Closing the rear of a microscope objective, this piece clamps the lens stack forward and trims the parallel light leaving it to 9 mm diameter, tilted up to 3.5 degrees at the field's edge. From the last lens cell's rear face, a flat ring of 13.2 to 15.3 mm diameter, the barrel runs rearward as a 16 mm bore to 0.7 mm, a relief to 2.2 mm and an M16.5 x 0.5 female thread to its open end at 6.7 mm. The cell's position in the barrel varies by ±0.6 mm, yet nothing may stick out of that end, which is also the only way in for a tool; 20,000 a year are required.

The cell lies beyond the thread, so the piece is a threaded ring with a skirt. The skirt is 15.3 mm across, 0.35 mm a side clear of the bore, and presses on the cell's flat ring. An overall length of 5.8 mm keeps the rear between 0.3 and 1.5 mm inside the barrel. The thread is 3.2 mm long with 0.4 mm leads, so 2.4 mm bears at full height at every setting.

The 9 mm aperture has a 0.2 mm edge and opens to 10.2 mm at the rear, so tilted light is not cut a second time. Skirt, thread and aperture are turned in one chucking from brass C360, then the piece is blackened.

Two 1.2 mm holes on a 13 mm circle take a pin spanner. They are 1.5 mm deep in a 2.8 mm wall, so no light leaks through.

CAD program (OpenSCAD, mm):

```openscad
// Retainer. Its rear end is at z = 0; z runs forward to the skirt's end, which presses on the cell's rear face.

$fn = 96;

eps = 0.01;

edge = 0.2;  // edge break; it clears the turning tools' nose radius
thread_lead = 0.4;
retainer_thread_d = 16.5;
stop_land = 0.2;  // the aperture is bevelled to this edge
retainer_l = 5.8;  // the rear stays sunk in the barrel at every position of the cell
retainer_thread_l = 3.2;
skirt_d = 15.3;
skirt_bore_d = 12.5;
aperture_d = 9;  // the stop for NA 0.10 at f 45
aperture_t = 2.8;
aperture_mouth_d = 10.2;
spanner_d = 1.2;
spanner_depth = 1.5;
spanner_pcd = 13;

// The turned body, as (radius, height) points.
module body() {
    rotate_extrude()
        polygon([
            // threaded rim
            [aperture_mouth_d / 2, 0],
            [retainer_thread_d / 2 - thread_lead, 0],
            [retainer_thread_d / 2, thread_lead],
            [retainer_thread_d / 2, retainer_thread_l - thread_lead],
            [retainer_thread_d / 2 - thread_lead, retainer_thread_l],
            // skirt
            [skirt_d / 2, retainer_thread_l],
            [skirt_d / 2, retainer_l - edge],
            [skirt_d / 2 - edge, retainer_l],
            [skirt_bore_d / 2 + edge, retainer_l],
            [skirt_bore_d / 2, retainer_l - edge],
            [skirt_bore_d / 2, aperture_t],
            // aperture
            [aperture_d / 2, aperture_t],
            [aperture_d / 2, aperture_t - stop_land]
        ]);
}

difference() {
    body();
    // blind holes for the pin spanner
    for (a = [0, 180])
        rotate([0, 0, a])
            translate([spanner_pcd / 2, 0, -eps])
                cylinder(d = spanner_d, h = spanner_depth + eps);
}
```
